This part closes the lower end of an inflatable arm, seals its air bag and brings in the air. Heights run from the top of the deck on which it stands.

- Deck: 8 mm thick, with a 120.4 mm bore that centres the part. Six M8 screws on a 176 mm circle go down through a ring of 200 mm outer diameter, then this part, into the deck.
- Seal: an endless rubber band, 141.5 mm in bore, 2 mm thick and 50 mm wide, slipped on from above. It must not work its way off.
- The film bag, 145.4 mm in bore, slides over the part. Two hose clamps squeeze it onto the band between 34 and 61 mm.
- Five G1/4 fittings with 9 mm studs and hexagons of up to 19 mm enter from below, through the deck's bore.
- Air at up to 230 kPa.
- Low mass. 20 a year.

Nearly everything here is round and must run true for the seal, so the part is turned from aluminium 6061-T6 bar. Bolt holes and ports follow in a jig, and it is anodised black.

A 120 mm pilot, 4 mm deep, centres it in the deck. The flange is 200 mm across, to match the ring, and 12 mm thick.

The spigot is 142 mm across, so the rubber band sits on it slightly stretched. At the top a bead of 145 mm keeps the band on, yet still passes through the bag's 145.4 mm. The spigot rises to 82 mm, so band and clamps lie well below the bead.

Inside, a cup of 134 mm leaves a wall of 4 mm. It saves pi x 67² x 70 mm³ of metal, or 2.7 kg.

The five ports lie evenly on an 80 mm circle, 47 mm apart, with room for a spanner. Flange and pilot give them 16 mm of depth for 9 mm studs.

CAD program (build123d, mm):

```python
"""Root plug."""

import math
from build123d import *

FLANGE_D, FLANGE_T, BOLT_CIRCLE, BOLTS = 200, 12, 176, 6
PILOT_D, PILOT_H = 120, 4
SEAT_D, BEAD_D, BEAD_H, SPIGOT_H, CUP_D = 142, 145, 8, 70, 134
PLUG_TOP = FLANGE_T + SPIGOT_H
PORT_D = 13.16
PORT_CIRCLE = 80
PORTS = {"inlet": 0, "relief": 72, "sensor": 144, "dump": 216, "gauge": 288}
CLEAR = {4: 4.5, 5: 5.5, 8: 9}
EDGE = 0.5  # lead-in chamfers


def sin(angle):
    return math.sin(math.radians(angle))


def cos(angle):
    return math.cos(math.radians(angle))


BOLT_PLACES = [(BOLT_CIRCLE / 2 * cos(a), BOLT_CIRCLE / 2 * sin(a)) for a in range(0, 360, 360 // BOLTS)]
PORT_PLACES = {name: (PORT_CIRCLE / 2 * cos(a), PORT_CIRCLE / 2 * sin(a)) for name, a in PORTS.items()}
BEAD_RAMP, BEAD_ROUND = 4, 3

with BuildPart() as part:
    with BuildSketch(Plane.XZ):
        Polygon((0, -PILOT_H), (PILOT_D / 2, -PILOT_H), (PILOT_D / 2, 0), (FLANGE_D / 2, 0), (FLANGE_D / 2, FLANGE_T), (SEAT_D / 2, FLANGE_T),
                (SEAT_D / 2, PLUG_TOP - BEAD_H - BEAD_RAMP), (BEAD_D / 2, PLUG_TOP - BEAD_H), (BEAD_D / 2, PLUG_TOP), (CUP_D / 2, PLUG_TOP),
                (CUP_D / 2, FLANGE_T), (0, FLANGE_T), align=None)
        corners = lambda *spots: vertices().filter_by(lambda v: (round(v.X, 2), round(v.Y, 2)) in spots)
        fillet(corners((BEAD_D / 2, PLUG_TOP)), BEAD_ROUND)
        chamfer(corners((PILOT_D / 2, -PILOT_H), (FLANGE_D / 2, 0), (FLANGE_D / 2, FLANGE_T), (CUP_D / 2, PLUG_TOP)), EDGE)
    revolve(axis=Axis.Z)
    with Locations(*BOLT_PLACES):
        Hole(CLEAR[8] / 2)
    with Locations(*PORT_PLACES.values()):
        Hole(PORT_D / 2)

result = part.part
```
